In a passive artificial knee this piece carries the socket adapter and rides on a pair of outer links at its front pivot and a single link at its rear pivot. Measured from its front pivot, y to the rear and z square to its flat top, the rear pivot is at (18.5, -10) and a 4 mm crank pin at (26.3, -1), in a fork with a 6.2 slot; both pivots run in pairs of 14 x 10 needle bearings, a link 22.6 wide works between the rear pair, and ribs on the outer links sweep past outside x ±19.4. The adapter sits at y -21.7 on a key 14 x 29 and 6 deep, slides 5 mm and is held by an M10 bolt from below; when straight, a soft pad must meet the rear link's ledge 7.2 below the rear pivot with up to 4.5 kN, that pivot is pulled with 8.2 kN, and at 142 degrees of bend the head stops on the link's back under 150 N m. The outer links stand 46 apart. Covers of 15.4 x 0.61 shut the rear bearings, a key must reach the rear link's set screw from the front, level with the rear pivot, and two 3 mm rubber plugs soften the bending stop. We need 800 a year, light and proof against sweat.

The rear pivot is the hard place: 8.2 kN on two thin rings. The outer 3.5 mm of each cheek keeps R9.7, a wall of 2.7 mm round the bearing. Inside x 19, clear of the passing ribs, each cheek grows an ear of R12, set behind and above the axis, which thickens the wall to about 4 to 6 mm and also rings the crank pin's hole.

7075-T6, milled and anodised, gives the strength at low weight. Bearing bores go right through so that each pair lines up.

Between the cheeks a tongue 5.6 wide carries the pin's bush. Below, a lug holds the pad in a 3.8 mm deep seat with a wider room round its mouth, so the pad can bulge and the lug itself lands under overload. The roof's back is milled flat from ear to ear as the bending stop. On top, a keyway 34 long gives the key its 5 mm of slide.

The part in CadQuery (millimetres):

```python
"""Head."""

import math
import cadquery as cq

A = (-16, 105)  # lower front
B = (-1, 174)  # upper front
D = (15, 105)  # lower rear
F = (0, 124.3)  # rod pin
HEAD_LEAN = 3  # the pyramid's plane stands at 87 degrees
HEAD_C = (18.5, -10)  # upper rear pivot, from B along and square to the head's top
HEAD_E = (26.3, -1)  # crank pin of the clevis link, likewise
FLEXION = 142
HALF = 22.5  # half width of body and head
WASHER_ROOM = 0.5
BEARING_D = 14
COVER_SEAT_D = 15.5
COVER_SEAT = 0.65
PRESS = 0.03
BUSH_D = 5.5
EYE_R = 5
TONGUE_W = 5.6
LEAD, PIN_LEAD, PLUG_LEAD = 0.4, 0.3, 0.15  # lead-in of bores and shafts
POCKET_R = 3.3
HEAD_TOP, HEAD_BACK, HEAD_BACK_R, CHEEK_R = 14.6, 5.6, 2, 9.7
NOSE_Y, NOSE_R, NOSE_DRAFT, NOSE_CORNER = -46.5, 32, 10, 3
BROW, CHIN, CHIN_R, HEAD_EDGE = (-50, 9.2), (-31, -2.3), 8, 1
ROOF_HALF, ROOF_LOW, ROOF_BLEND = 14, 6, 3.3  # roof behind the side links
ROOF_REACH = 22.5  # the flexion stop: the roof's back lands on the rear link out to here from their pivot, 290 MPa at 150 N m
THROAT, KEY_HOLE = 9.3, 4.4  # room for the rear link, and the way to its upper set screw
KEY_SPOT_D, KEY_SPOT_Y = 4, -4.8  # a spot blunts the edge where that way runs out of the underside
PIN_WAY = 5.8  # the cheeks are pierced in line with the crank pin, for reamer and punch
EAR_HALF, EAR_EYE_R, EAR_ROOT = 19, 6, 0.76  # an ear on each cheek rings the rear bearing and that way; the side links' pads pass outside it
EAR_R, EAR_SHIFT = 12, (1, 0.7)  # its round lies behind and above the bearing's axis; its lowest rim stands out under the cheek
EAR_FRONT, EAR_TOP = 10.5, 14  # where it grows out of the head's underside and out of its back
STOP_HALF, STOP_FRONT, STOP_EDGE = 10.2, -1.5, 0.5  # the lug over the rear link's ledge
LEDGE_DROP, STOP_HEEL = 7.2, 0.7  # lug and ledge lie equally far below their pivot and so land flat; the lug's heel clears the ledge's root
BUMPER_W, BUMPER_L, BUMPER_Y, BUMPER_DEEP = 15, 4.2, 4.4, 3.8  # the seat of the bumper's foot
BULGE_DEEP, BULGE_WALL, BULGE_REAR_WALL, BULGE_R, BUMPER_ROOT = 2, 1.8, 2.2, 2.1, 0.76  # the wider room in which it bulges; pressed flat, it fills 83 % of both
PLUG_X = 8
PLUG_REACH = 18.5
PLUG_D = 3
PLUG_DEEP = 4
PYRAMID_Y, SLIDE, SLIDE_PLAY = -21.7, 5, 0.1
KEY_W = 14
KEY_L = 29
KEY_R = 3.3
KEYWAY_DEEP = 6.5
BOLT_SEAT, BOLT_POCKET, BOLT_SLOT = 4, 18.6, 10.5
KEY_SCREW = (-14.8, 10.8)  # set screw that bears on the key
REAR_HALF = 11.3
REAR_BACK = 7
POINT = math.tan(math.radians(31))  # rise of a drill's point over its radius


def turn(p, angle):
    c, s = math.cos(math.radians(angle)), math.sin(math.radians(angle))
    return p[0] * c - p[1] * s, p[0] * s + p[1] * c


def plus(p, q):
    return p[0] + q[0], p[1] + q[1]


def minus(p, q):
    return p[0] - q[0], p[1] - q[1]


def heading(p):
    return math.degrees(math.atan2(p[1], p[0]))


def on_head(p):
    return plus(B, turn(p, -HEAD_LEAN))


C, E = on_head(HEAD_C), on_head(HEAD_E)
CLEVIS_L, CLEVIS_LEAN = math.dist(E, F), 90 - heading(minus(E, F))


def linkage(flexion):
    """At this flexion: how far the side links lean back, the rear link leans forward and the clevis link rises, and the piston's travel."""
    front, rear = math.dist(A, B), math.dist(C, D)
    base = minus(minus(D, A), turn(minus(C, B), -flexion))
    span = math.hypot(*base)
    angle = heading(base) + math.degrees(math.acos((front ** 2 + span ** 2 - rear ** 2) / (2 * front * span)))
    b = plus(A, turn((front, 0), angle))
    c, e = (plus(b, turn(minus(p, B), -flexion)) for p in (C, E))
    rise = math.degrees(math.asin((e[0] - F[0]) / CLEVIS_L))
    return (heading(minus(B, A)) - angle, heading(minus(c, D)) - heading(minus(C, D)), CLEVIS_LEAN - rise,
            F[1] - e[1] + CLEVIS_L * math.cos(math.radians(rise)))


GAP = REAR_HALF + WASHER_ROOM  # half the room between the cheeks
TONGUE_HOLLOW = math.dist(HEAD_C, HEAD_E) - EYE_R
STOP_LOW = HEAD_C[1] - LEDGE_DROP
HEEL_HALF, HEEL_Y, HEEL_DEEP = GAP - 1.1, THROAT + PIN_LEAD, STOP_HEEL + PIN_LEAD  # ends and tip of the vee that chamfers the lug's heel
FOLDED = FLEXION + linkage(FLEXION)[1] + HEAD_LEAN  # how the rear link lies to the head's top at full flexion


def about(centre, radius):
    """A place in an outline where it wraps round this centre; a negative radius is hollow."""
    return (*centre, 0, radius)


def outline(work, *places):
    """A closed wire on a workplane through places listed anticlockwise: corners (u, v), rounded corners (u, v, radius) and about(...)."""
    places = [(*p, 0, 0)[:4] for p in places]
    runs = []
    for p, q in zip(places, places[1:] + places[:1]):
        way = heading(minus(q, p)) - math.degrees(math.asin((q[3] - p[3]) / math.dist(p[:2], q[:2])))
        runs.append([plus(p, turn((0, -p[3]), way)), plus(q, turn((0, -q[3]), way)), way])
    for p, before, after in zip(places, runs[-1:] + runs, runs):
        back = p[2] * abs(math.tan(math.radians(after[2] - before[2]) / 2))
        before[1], after[0] = minus(before[1], turn((back, 0), before[2])), plus(after[0], turn((back, 0), after[2]))
    work = work.moveTo(*runs[0][0])
    for run, after in zip(runs, runs[1:] + runs):
        if math.dist(run[0], run[1]) > 1e-6:
            work = work.lineTo(*run[1])
        if math.dist(run[1], after[0]) > 1e-6:
            work = work.tangentArcPoint(after[0], relative=False)
    return work.close()


def side(half, *places):
    """The solid of a (y, z) outline, from -half to half in x."""
    return outline(cq.Workplane("YZ", origin=(-half, 0, 0)), *places).extrude(2 * half)


def rod(d, half, pivot):
    """A cylinder along x on a pivot, from -half to half."""
    return cq.Workplane("YZ", origin=(-half, *pivot)).circle(d / 2).extrude(2 * half)


def spun(*points):
    """The solid that an (r, z) outline sweeps about z."""
    return cq.Workplane("XZ").polyline(points).close().revolve()


def drilling(d, depth, lead):
    """A hole along z from a chamfered mouth at 0, ending in a drill's point."""
    r = d / 2
    return spun((0, -1), (r + lead, -1), (r + lead, 0), (r, lead), (r, depth), (0, depth + r * POINT))


def through(d, half, lead=LEAD):
    """A bore along x between two faces at +-half, chamfered at both."""
    r = d / 2
    bore = spun((0, -half), (r + lead, -half), (r, lead - half), (r, half - lead), (r + lead, half), (0, half))
    return bore.rotate((0, 0, 0), (0, 1, 0), 90)


def bearing_bore(covered=False):
    """Right through body or head; at a rear pivot both mouths take a cover."""
    bore = through(BEARING_D - PRESS, HALF - COVER_SEAT * covered)
    if covered:
        for x in (-HALF, HALF - COVER_SEAT):
            bore = bore.union(cq.Workplane("YZ", origin=(x, 0, 0)).circle(COVER_SEAT_D / 2).extrude(COVER_SEAT))
    return bore


def edges_on(part, test):
    """The edges all of whose points pass the test."""
    return part.edges().filter(lambda e: all(test(e.positionAt(t)) for t in (0, 0.3, 0.7, 1)))


def head_outline():
    return [(*CHIN, CHIN_R), about(HEAD_C, CHEEK_R), (HEAD_BACK, HEAD_TOP, HEAD_BACK_R), (BROW[0], HEAD_TOP), BROW]


def on_slope(corner, hand, y):
    """The place at y on the straight from this corner of the head to the cheek's round; hand is -1 below it and 1 above."""
    chord = minus(HEAD_C, corner)
    return y, corner[1] + (y - corner[0]) * math.tan(math.radians(heading(chord)) + hand * math.asin(CHEEK_R / math.hypot(*chord)))


def head_blank():
    """The head's outer shape: a drafted round front, cut to its side view, with rounded edges."""
    depth = HEAD_TOP - HEAD_C[1] + CHEEK_R + 1
    place = (0, NOSE_Y + NOSE_R, HEAD_TOP - depth)
    nose = cq.Solid.makeCone(NOSE_R - depth * math.tan(math.radians(NOSE_DRAFT)), NOSE_R, depth)
    blank = (
        cq.Workplane(obj=nose)
        .rotate((0, 0, 0), (0, 0, 1), 90)
        .translate(place)
        .union(cq.Workplane(origin=place).box(2 * NOSE_R, -NOSE_Y, depth, centered=(True, False, False)))
        .intersect(cq.Workplane().box(2 * HALF, -3 * NOSE_Y, 3 * depth))
    )
    blank = edges_on(blank, lambda p: abs(p.x) > HALF - 0.01 and p.y < NOSE_Y + NOSE_R - 1).fillet(NOSE_CORNER)
    blank = blank.intersect(side(NOSE_R, *head_outline()))
    band = blank.faces().filter(lambda f: abs(f.normalAt().x) < 1e-6 and f.geomType() != "CONE")
    return band.edges().filter(lambda e: abs(e.positionAt(0).y - e.positionAt(0.5).y) > 0.01).fillet(HEAD_EDGE)


def ear_outline():
    low, high = ([on_slope(corner, hand, y) for y in (THROAT, root)] for corner, hand, root in ((CHIN, -1, EAR_FRONT), ((HEAD_BACK, HEAD_TOP), 1, EAR_TOP)))
    return [low[0], (*low[1], ROOF_BLEND), about(plus(HEAD_C, EAR_SHIFT), EAR_R), about(HEAD_E, EAR_EYE_R), (*high[1], ROOF_BLEND), high[0]]


def head_ears():
    """Both ears as one block, rounded where the cheeks rise from it."""
    ears = cq.Workplane().box(2 * EAR_HALF, -3 * NOSE_Y, -3 * NOSE_Y).union(side(EAR_HALF + 2 * EAR_ROOT, *head_outline()))
    ears = edges_on(ears, lambda p: abs(abs(p.x) - EAR_HALF) < 0.01 and abs(p.z) < -NOSE_Y).fillet(EAR_ROOT)
    return ears.intersect(side(HALF, *ear_outline()))


def landing(reach):
    """The place on the head that meets the rear link's back at full flexion, so far along it from their pivot."""
    return plus(HEAD_C, turn((D[0] + REAR_BACK - C[0], -reach), FOLDED))


def tongue_outline():
    """The tongue that carries the crank pin is hollow round the rear link's hub."""
    hub, root, top = TONGUE_HOLLOW, landing(PLUG_REACH - 2), landing(PLUG_REACH + 2.5)
    return [(THROAT, HEAD_C[1] + hub), about(HEAD_C, -hub), about(HEAD_E, EYE_R), (*root, ROOF_BLEND), top, (THROAT, top[1])]


def stop_outline():
    """The lug grows out of the head's sloping underside."""
    start = STOP_FRONT - 2 * ROOF_BLEND
    run_in, root = [on_slope(CHIN, -1, y) for y in (start, STOP_FRONT)]
    return [run_in, (*root, ROOF_BLEND), (STOP_FRONT, STOP_LOW, STOP_EDGE), (THROAT, STOP_LOW), (THROAT, HEAD_C[1] + 1), (start, HEAD_C[1] + 1)]


def bumper_seat():
    """A pocket in the lug's face, rounded at the roots of its walls."""
    return (
        cq.Workplane(origin=(0, BUMPER_Y, STOP_LOW + BUMPER_DEEP))
        .slot2D(BUMPER_W, BUMPER_L)
        .extrude(-BUMPER_DEEP - 1)
        .faces(">Z").edges().fillet(BUMPER_ROOT)
    )


def bulge_room():
    """The wider pocket round the bumper's seat, rounded likewise."""
    front, rear = STOP_FRONT + BULGE_WALL, THROAT - BULGE_REAR_WALL
    return (
        cq.Workplane(origin=(0, (front + rear) / 2, STOP_LOW + BULGE_DEEP))
        .rect(2 * (STOP_HALF - BULGE_WALL), rear - front)
        .extrude(-BULGE_DEEP - 1)
        .edges("|Z").fillet(BULGE_R)
        .faces(">Z").edges().fillet(BUMPER_ROOT)
    )


def lug_heel():
    """The heel's chamfer, which runs out short of the cheeks."""
    tip, wide = STOP_LOW + HEEL_DEEP, 2 * HEEL_DEEP
    vee = side(HEEL_HALF, (HEEL_Y, tip), (HEEL_Y - wide, tip - wide), (HEEL_Y + wide, tip - wide))
    for x in (-HEEL_HALF, HEEL_HALF):
        vee = vee.union(cq.Workplane(obj=cq.Solid.makeCone(wide, 0, wide, cq.Vector(x, HEEL_Y, tip - wide))))
    return vee


def keyway():
    return (
        cq.Workplane(origin=(0, PYRAMID_Y, HEAD_TOP))
        .rect(KEY_W + SLIDE_PLAY, KEY_L + SLIDE)
        .extrude(-KEYWAY_DEEP)
        .edges("|Z").fillet(KEY_R)
    )


def bolt_slot(d, z):
    return cq.Workplane(origin=(0, PYRAMID_Y, z)).slot2D(SLIDE + d, d, 90).extrude(-far)


far, tongue = 2 * HEAD_E[0], TONGUE_W / 2
head = head_blank().union(head_ears())

# roof over the rear link, the room under it and the tongue
foot, tip = landing(-HEAD_C[1]), landing(ROOF_REACH)
head = head.union(side(ROOF_HALF, (0, 0), foot, (*tip, STOP_EDGE), (HEAD_BACK, HEAD_TOP), (0, HEAD_TOP)))
head = edges_on(head, lambda p: abs(turn(minus((p.y, p.z), foot), -FOLDED)[0]) < 0.01 and foot[1] < p.z < tip[1] - 2 * STOP_EDGE and abs(p.x) < ROOF_HALF + 0.01).fillet(ROOF_BLEND)
room = outline(
    cq.Workplane("XZ", origin=(0, THROAT, 0)),
    (-GAP, -far), (GAP, -far), (GAP, ROOF_LOW, POCKET_R), (tongue, ROOF_LOW, POCKET_R),
    (tongue, -1), (-tongue, -1), (-tongue, ROOF_LOW, POCKET_R), (-GAP, ROOF_LOW, POCKET_R),
).extrude(-far)
lands = (  # the lands run flat from ear to ear
    cq.Workplane()
    .box(2 * GAP, far, far, centered=(True, True, False))
    .rotate((0, 0, 0), (1, 0, 0), FOLDED + 90)
    .translate((0, *foot))
)
head = head.cut(room).cut(lands).cut(rod(PIN_WAY, HALF, HEAD_E))
head = head.union(side(tongue, *tongue_outline()))

# the extension stop's lug, with the seat of its bumper and room for that to bulge
head = head.union(side(STOP_HALF, *stop_outline()))
head = head.cut(lug_heel()).cut(bulge_room()).cut(bumper_seat())
head = head.cut(cq.Workplane("XZ", origin=(0, *HEAD_C)).circle(KEY_HOLE / 2).extrude(HEAD_C[0] - PYRAMID_Y))
head = head.cut(cq.Workplane(origin=(0, KEY_SPOT_Y, HEAD_C[1])).circle(KEY_SPOT_D / 2).extrude(-LEDGE_DROP))

# the pyramid's keyway, the bolt's slot and the pocket for its washer
head = head.cut(keyway()).cut(bolt_slot(BOLT_SLOT, HEAD_TOP)).cut(bolt_slot(BOLT_POCKET, BOLT_SEAT))

# bearing bores, the bush's seat, M5 for the key's set screw, holes for the flexion bumpers
head = head.cut(bearing_bore()).cut(bearing_bore(covered=True).translate((0, *HEAD_C)))
head = head.cut(rod(BUSH_D, tongue, HEAD_E))
head = head.cut(drilling(5, HALF - KEY_W / 2 + 1, PIN_LEAD).rotate((0, 0, 0), (0, 1, 0), -90).translate((HALF, *KEY_SCREW)))
for x in (-PLUG_X, PLUG_X):
    head = head.cut(drilling(PLUG_D, PLUG_DEEP, PLUG_LEAD).rotate((0, 0, 0), (1, 0, 0), FOLDED - 90).translate((x, *landing(PLUG_REACH))))

result = head
```
